A spraying drone's two front arms are hinged to blocks held between a lower deck and this upper plate. Positions are in mm: x from the centreline, y rearward from the aircraft's datum.

- Hinge blocks: four M4 threads each, on a 15 x 12 rectangle centred at (±143.3, -167.8), its long side pointing 34 degrees ahead of straight outboard.
- Each block pushes inboard along that line with up to 1.7 kN.
- Rails, 20 wide, run back from y -122 at x ±126; M4 bolts at y -112 and -74.
- A cross beam, 20 wide, lies at y -229; M4 bolts at x ±79 and ±99.
- The canopy is screwed down at (±128, -162) with M3.
- An electronics hood, 140 x 102 over its feet and centred at (0, -167), rises through the plate and must lift out.
- A tank sump occupies x ±100 behind y -96.
- Outdoors, with crop chemicals; 500 a year.

The plate has to carry thrust round a large opening, so I keep it flat and load it in its own plane. It is 4 mm 6061-T6, laser cut and anodised; the M3 threads and the countersinks are drilled in a jig.

The window is 146 x 103 mm, which leaves 3 mm at each side of the hood. In front of it remains a band of 20.5 mm, behind it one of 15.5 mm. The inboard part of one hinge's push, 1.7 x cos 34° = 1.4 kN, gives about 10 MPa over both bands.

The rear edge stops at y -100, 4 mm short of the sump. Beside the sump, two ears run on to y -64 to reach the second pair of rail bolts. Two more ears spread outboard round the hinge screws. Below its countersink each hinge screw has 1.65 mm of straight hole: 1,700/4/(4 x 1.65) = 64 MPa, even without the head's help. Corners have a 4 mm radius.

The model, in build123d:

```python
"""Front plate."""

import math
from build123d import *

PITCH = {3: 0.5, 4: 0.7, 5: 0.8, 6: 1.0, 8: 1.25, 10: 1.5, 12: 1.75}
CLEAR = {3: 3.4, 4: 4.5, 5: 5.5, 6: 6.6}
UP, DOWN = (0, 0, 1), (0, 0, -1)
SIDES = (1, -1)


def hole(at, along, d, depth, **more):
    """A drilled hole; more: tap (with tap_depth), ream or countersink."""
    return dict(at=tuple(at), along=tuple(along), d=d, depth=depth, **more)


def tapped(at, along, m, length, through=False, pitch=None):
    """A metric thread of that length; a blind one is drilled three pitches deeper."""
    p = pitch or PITCH[m]
    return hole(at, along, round(m - p + 0.04, 1), length + (4 if through else 3) * p, tap=m, tap_depth=length + 2 * p * through, **({"pitch": p} if pitch else {}))


def both(points):
    """The points and their mirror images across the centre plane."""
    return [(s * x, y) for s in SIDES for x, y in points]


def closed(half):
    """A whole outline from its +x half."""
    return [*half, *((-x, y) for x, y in reversed(half))]


PLATE_T, MID_T = 3, 4
RAIL_W = 20
RAIL_H = 54
RAIL_X = 126
Z_DECK = 326
Z_RAIL = Z_DECK + PLATE_T
Z_MID = Z_RAIL + RAIL_H
Z_REAR = Z_MID + MID_T
FRONT_BOLTS, REAR_BOLTS = (-112, -74), (70, 106, 162, 188)
BEAM_Y = -229
WELL_X, WELL_Y = 89.5, (100, 219.5)  # takes a 12S 22 Ah pack, 173 x 116 in plan, with corners of R 3 or more
PLATE_R, WELL_R = 4, {"rear deck": 20, "rear plate": 10}
FRONT_EAR = [(114, -100), (114, -64), (138, -64), (138, -134), (163.5, -166), (148.5, -189)]  # two diameters outside the root's screws
NOSE_DECK = [*FRONT_EAR, (130, -202), (130, -250), (82, -308), (58, -339)]
FRONT_PLATE = [*FRONT_EAR, (122, -202), (108, BEAM_Y - RAIL_W / 2)]
REAR_DECK = [(WELL_X + 4, WELL_Y[1] + 2.5), (WELL_X + 4, 131), (114, 131), (114, 60), (138, 60), (138, 124), (150, 142), (138, 162), (138, 232), (84, 274)]
REAR_PLATE = [(WELL_X, WELL_Y[1]), (WELL_X, 104), (140, 104), (140, 126), (150, 142), (138, 162), (138, 230), (84, 272)]
POWER_AT = (0, -167)
RADIO_WINDOW, PUMP_WINDOW = (-54, -300), (92, -196)  # leads come up here; under the power board the deck is shut
LEAD_WINDOW = (18, 12)
DECK_WINDOWS = [(x, y, *LEAD_WINDOW) for x, y in (RADIO_WINDOW, *both([PUMP_WINDOW]))]
FRONT_WINDOWS = [(*POWER_AT, 146, 103)]
LEAD_SLOT = (110, 191, 16, 30)  # the battery leads pass down here
SHELF_SCREWS = [(x, WELL_Y[1] + 18) for x in (-46, 0, 46)]
STIRRUP_Y = 164
STIRRUP_SCREWS = both([(105, STIRRUP_Y)])
SWEEP = 34  # open arms point so far ahead of, or behind, the beam
FOLD = 90 + SWEEP
PIN_X = -21
PIN_Y = 11
FRONT_PIN, REAR_PIN = (185.5, -183, Z_RAIL + RAIL_H / 2), (171, 154, Z_REAR + RAIL_H / 2)
LOCK_L = 14
ROOT_SCREWS = [(x, y) for x in (-57, -72) for y in (6, -6)]
HEAD_L = 42
SLEEVE_LIP = 8
SLEEVE_L = LOCK_L + HEAD_L + SLEEVE_LIP
COLLAR_X = 261
RIVET_NUT = (6, 9)
SKID_X = 157
SPLAY = 8
SKID_Z = 18
SKID_PATH = [(BEAM_Y, 275), (-300, 88), (-228, SKID_Z), (-140, SKID_Z), (-44, 102), (110, 102), (213, SKID_Z), (356, SKID_Z), (233, 328)]
SOCKET_SIDE, SOCKET_INNER = [(-10, 19.5), (-10, -19.5)], [(-22, 0), (-42, 0)]  # in front, the inner screws go through the beam
SOCKET_SCREWS = SOCKET_SIDE + SOCKET_INNER
CANOPY_SCREWS = [(58, -330, Z_RAIL), (126, -247, Z_RAIL), (128, -162, Z_REAR)]
NOSE_POSTS = [(34, -300), (78, -272)]
REAR_SCREWS = [*both([(131, 116), (64, 258)]), (-114, 212)]
SHELL_POSTS = both([(80, 254)])
PLUG_AT = (116, 202)
PLUG_EARS = 24
POWER_POSTS = [(x, y) for x in (54, -54) for y in (31, -31)]
HOOD_SCREWS = [(x, POWER_AT[1] + y) for x in (50, -50) for y in (46, -46)]
PUMP_AT = (56, -162)
PUMP_SCREWS = [(x, y) for x in (22, -22) for y in (27, -27)]
METER_AT, METER_SCREWS = (0, -232), [(0, 14), (0, -14)]
ARMS = {"front right": dict(pin=FRONT_PIN, side=-1, rear=False, fold=FOLD, rotor=2, blades=(2.7, 1), sleeve=185),
        "front left": dict(pin=FRONT_PIN, side=1, rear=False, fold=FOLD, rotor=3, blades=(3, 0.7), sleeve=185),
        "rear right": dict(pin=REAR_PIN, side=-1, rear=True, fold=120, rotor=-3, blades=(-6.5, -9.5), sleeve=COLLAR_X - SLEEVE_L, stalk=-16, lean=5),
        "rear left": dict(pin=REAR_PIN, side=1, rear=True, fold=122.3, rotor=9, blades=(-7.5, -11), sleeve=COLLAR_X - SLEEVE_L, stalk=-19, lean=12)}


def turned(profile, axis=Axis.Z):
    """The solid that a profile of (radius, place along the axis) sweeps."""
    points = [(r, 0, z) if axis == Axis.Z else (z, r, 0) for r, z in profile]
    return Solid.revolve(Face(Wire.make_polygon(points)), 360, axis)


def drill(holes):
    """Cuts the listed holes in the piece that is being built."""
    for h in holes:
        r = h.get("ream", h["d"]) / 2
        mouth = [(h["tap"] / 2, 0), (h["tap"] / 2, h["tap_depth"]), (r, h["tap_depth"])] if "tap" in h else [(r, 0)]
        if "countersink" in h:
            mouth = [(h["countersink"] / 2, 0), (r, h["countersink"] / 2 - r)]
        cutter = turned([(0, 0), *mouth, (r, h["depth"]), (0, h["depth"] + 0.6 * r)])
        add(Plane(origin=h["at"], z_dir=h["along"]).location * cutter, mode=Mode.SUBTRACT)


def arm_frames(arm):
    """Where an arm's root and the arm itself lie, and the sense in which it folds."""
    x, y, z = arm["pin"]
    sense = arm["side"] * (-1 if arm["rear"] else 1)
    heading = 90 - arm["side"] * 90 - sense * SWEEP
    root, folded = (Pos(arm["side"] * x, y, z) * Rot(0, 0, heading + sense * a) * Pos(-PIN_X, -sense * PIN_Y, 0) for a in (0, arm["fold"]))
    return root, folded, sense


def spot(place, *point):
    """A point of a placed piece, in the frame of the product."""
    return tuple(round(v, 3) for v in (place * Pos(*point)).position)


def root_screws(rear):
    return [spot(arm_frames(arm)[0], x, y, 0)[:2] for arm in ARMS.values() if arm["rear"] == rear for x, y in ROOT_SCREWS]


def skid_point(y, z):
    return Vector(SKID_X - (z - SKID_Z) * math.tan(math.radians(SPLAY)), y, z)


def skid_corners():
    corners = [skid_point(*p) for p in SKID_PATH]
    return [Vector(corners[0].X, corners[0].Y, Z_DECK), *corners, Vector(corners[-1].X, corners[-1].Y, Z_MID)]


def socket_screws(rear, screws=SOCKET_SCREWS):
    leg = skid_corners()[-1 if rear else 0]
    return both([(leg.X + x, leg.Y + y) for x, y in screws])


PUMP_NUTS = both([(PUMP_AT[0] + x, PUMP_AT[1] + y) for x, y in PUMP_SCREWS])


def plate_holes(name):
    """The holes of a frame plate: those that the laser cuts as (x, y, d), and those that are drilled."""
    rails = lambda ys: both([(RAIL_X, y) for y in ys])
    plain = lambda points, m: [(x, y, CLEAR[m]) for x, y in points]
    thread = lambda points, m, t: [tapped((x, y, t), DOWN, m, t, through=True) for x, y in points]
    sunk = lambda points, up: [hole((x, y, MID_T * up), DOWN if up else UP, CLEAR[4], MID_T + 1, countersink=9.2) for x, y in points]
    if name == "nose deck":
        meter = [(METER_AT[0] + x, METER_AT[1] + y) for x, y in METER_SCREWS]
        posts = [(POWER_AT[0] + x, POWER_AT[1] + y) for x, y in POWER_POSTS]
        return (plain(root_screws(False) + rails(FRONT_BOLTS) + socket_screws(False), 4) + plain(both(NOSE_POSTS), 3),
                thread(both([p[:2] for p in CANOPY_SCREWS[:2]]) + posts + meter + HOOD_SCREWS, 3, PLATE_T) + [hole((x, y, PLATE_T), DOWN, RIVET_NUT[0], PLATE_T + 1) for x, y in PUMP_NUTS])
    if name == "front plate":
        return plain(rails(FRONT_BOLTS) + socket_screws(False, SOCKET_INNER), 4), sunk(root_screws(False), True) + thread(both([CANOPY_SCREWS[2][:2]]), 3, MID_T)
    if name == "rear deck":
        return plain(SHELL_POSTS, 4), sunk(root_screws(True), False) + sunk(socket_screws(True) + SHELF_SCREWS + STIRRUP_SCREWS, True) + thread(rails(REAR_BOLTS), 4, MID_T)
    ears = [(PLUG_AT[0], PLUG_AT[1] + s * PLUG_EARS) for s in SIDES]
    return plain(root_screws(True) + SHELL_POSTS, 4), thread(REAR_SCREWS + ears, 3, MID_T)


def plate_sketch(half, windows, cut, first_r=PLATE_R):
    with BuildSketch() as sketch:
        Polygon(*closed(half)[::-1] if half[0][1] > half[-1][1] else closed(half), align=None)
        corners = [(v.X, v.Y) for v in sketch.vertices()]
        first = lambda v: math.dist((abs(v.X), v.Y), half[0]) < 0.01
        fillet(sketch.vertices().filter_by(first), first_r)
        fillet(sketch.vertices().filter_by(lambda v: (v.X, v.Y) in corners), PLATE_R)
        for x, y, w, h in windows:
            with Locations((x, y)):
                RectangleRounded(w, h, PLATE_R, mode=Mode.SUBTRACT)
        for x, y, d in cut:
            with Locations((x, y)):
                Circle(d / 2, mode=Mode.SUBTRACT)
    return sketch.sketch


PLATES = {"nose deck": (NOSE_DECK, DECK_WINDOWS, PLATE_T), "front plate": (FRONT_PLATE, FRONT_WINDOWS, MID_T),
          "rear deck": (REAR_DECK, [LEAD_SLOT], MID_T), "rear plate": (REAR_PLATE, [(*PLUG_AT, 12, 30)], MID_T)}
name = "front plate"

half, windows, thickness = PLATES[name]
cut, drilled = plate_holes(name)
with BuildPart() as part:
    extrude(plate_sketch(half, windows, cut, WELL_R.get(name, PLATE_R)), thickness, dir=UP)
    drill(drilled)

result = part.part
```
